One side of a truck's battery bay is closed by a removable cover that also carries a 0.4 kg voice sounder, 200 a year. Measured from the lower rear corner of the opening, which is 296 mm long and 390 mm high, M6 screws enter fixings at 19 and 276 mm along and 45 and 345 mm up, and the sounder, with a 124 mm cone and M4 screws on a 108 mm square, is centred at 127 along and 229 up, behind a round grille of 175 mm. The cover comes off whenever the battery is drawn out, stands in view beside painted covers, and gets knocks in a dry hall.

The cover is flat, carries little and is handled often, so a plain 2 mm sheet of DC01 is enough. It is laser-cut without a bend and powder coated.

- **Outline, 294 x 388 mm:** 1 mm of gap all round lets it lift out past its neighbours. The front edge needs the gap as much as the others, because a welded post stands there: with a flush edge, about 0.1 mm of powder on each, and any error of the frame, could make the cover bind. The gap leaves 0.8 mm for the frame's error.
- **Screws:** four 6.6 mm holes for M6, few enough for a quick battery change.
- **Sounder opening:** 116 mm, so the sheet still overlaps the 124 mm cone's rim by 4 mm all round. Four 4.5 mm holes take screws that clamp grille, sheet and sounder together.
- **Edges:** the outline and the large opening are broken by 0.3 mm, because hands hold the cover there; the corners have a 3 mm radius.

CAD program (FreeCAD, mm):

```python
"""Sounder panel, in the truck's coordinates: X runs forward and Y up. The opening's lower rear corner lies at (189, 405), and the outer face at Z = 2."""

import FreeCAD as App
import Part
from FreeCAD import Vector

SIDES = (-1, 1)
EDGE_BREAK, FINGER_HOLE = 0.3, 20  # sanded onto the open cut edges of pieces too large to tumble, and into holes that are wider than a finger
CLEAR = {3: 3.4, 4: 4.5, 5: 5.5, 6: 6.6, 8: 9, 10: 11, 12: 13.5, 16: 17.5}  # clearance holes
MID_X, MID_T, BULK_X, BULK_T = 190, 6, 477, 8  # the two walls of the battery bay
SKIRT_TOP = 405
SHELF_Z = 795
TAB_L = 24
PANEL_TAB_Z = (450, 750)
PANEL_T, PANEL_X = 2, (MID_X, BULK_X + BULK_T - 1)  # 1 short of the welded post at the opening's front end
GRILLE_AT = (316, 634)
SOUNDER_D = 124
SOUNDER_SCREWS = 108


def grid(a, b, at=(0, 0)):
    """The corners of an a x b pattern."""
    return [(at[0] + i * a / 2, at[1] + j * b / 2) for i in SIDES for j in SIDES]


def holes(d, points):
    return [Part.makeCylinder(d / 2, PANEL_T + 2, Vector(x, y, -1)) for x, y in points]


def rect(x0, x1, y0, y1, r, t):
    box = Part.makeBox(x1 - x0, y1 - y0, t, Vector(x0, y0, 0))
    return box.makeFillet(r, [edge for edge in box.Edges if edge.BoundBox.ZLength > t / 2])


def break_edges(sheet):
    """Chamfers the outline, the windows and the large holes of a sheet, on both its faces."""
    across = lambda edge: edge.BoundBox.ZLength > 0.02
    small_hole = lambda edge: edge.isClosed() and 2 * edge.Curve.Radius <= FINGER_HOLE
    return sheet.makeChamfer(EDGE_BREAK, [edge for edge in sheet.Edges if not across(edge) and not small_hole(edge)])


BAY = (MID_X + MID_T, BULK_X)
PANEL_SCREWS = [(x, z) for x in (BAY[0] + TAB_L / 2, BAY[1] - TAB_L / 2) for z in PANEL_TAB_Z]
sounder = True

panel = rect(*PANEL_X, SKIRT_TOP + 1, SHELF_Z - 1, 3, PANEL_T)
cuts = holes(CLEAR[6], PANEL_SCREWS)
if sounder:
    cuts += holes(SOUNDER_D - 8, [GRILLE_AT])
    cuts += holes(CLEAR[4], grid(SOUNDER_SCREWS, SOUNDER_SCREWS, GRILLE_AT))
panel = break_edges(panel.cut(cuts))

result = panel
Part.show(result)
```
